Inside an outdoor padlock, a sliding cam has a cup 6 mm wide at the mouth and 5.86 mm near its flat floor, and a loose piece is needed in it to carry the return spring and to end the opening lift. With heights from that floor, an M2.5 screw's tip comes down the axis to 6.3 mm and must be met after 3.1 mm of lift; the spring is 5.4 mm across, of 0.6 mm wire, reaches up to a roof at 13.3 mm, needs 12 mm of length and presses with 7 to 13 N; and in the floor a recess 4.8 mm across holds a soft rivet head, 0.2 mm down, that must never be touched. If the screw is taken out, a thief may drive a punch through its hole, and the piece must pass that blow to the cup's floor; 100,000 a year.

A punch decides the material: 420 stainless steel, hardened to 48 HRC. The shape is a plain flange and stem, so it can be cold headed from wire in one blow, then hardened and tumbled.

The flange is 5.7 mm across and 1.2 mm thick. It bridges the 4.8 mm recess and stands on a ring 0.45 mm wide, so a blow goes into the cup's floor and passes the rivet by. The spring stands on the flange, with 13.3 − 1.2 = 12.1 mm left up to the roof.

The stem is 3.4 mm across, inside a spring with a bore of 5.4 − 1.2 = 4.2 mm, so it locates the spring with 0.4 mm of room all round. The whole piece is 3.2 mm high, and 6.3 − 3.2 gives the 3.1 mm of lift. The stem is also wider than the screw's hole, so it cannot be drawn out that way.

The model, in OpenSCAD:

```openscad
// Anvil. Hardened: a punch in the screw's hole bears through it on the cam and the body, and not on the rivet.

$fn = 96;

ANVIL_D = 3.4;
ANVIL_L = 3.2;
FLANGE_D = 5.7;
FLANGE_H = 1.2;
PLAY = 0.15;

// A round solid about z, from its [radius, z] corners.
module turned(profile) {
    rotate_extrude()
        polygon([
            [0, profile[0][1]],
            each profile,
            [0, profile[len(profile) - 1][1]]
        ]);
}

// A flange that stands on the cup's floor and bridges the rivet, and a stem that meets the recode screw.
module anvil() {
    flange = FLANGE_D / 2;
    stem = ANVIL_D / 2;
    turned([
        [flange, 0],
        [flange, FLANGE_H],
        [stem + PLAY, FLANGE_H],
        [stem, FLANGE_H + PLAY],
        [stem, ANVIL_L]
    ]);
}

anvil();
```
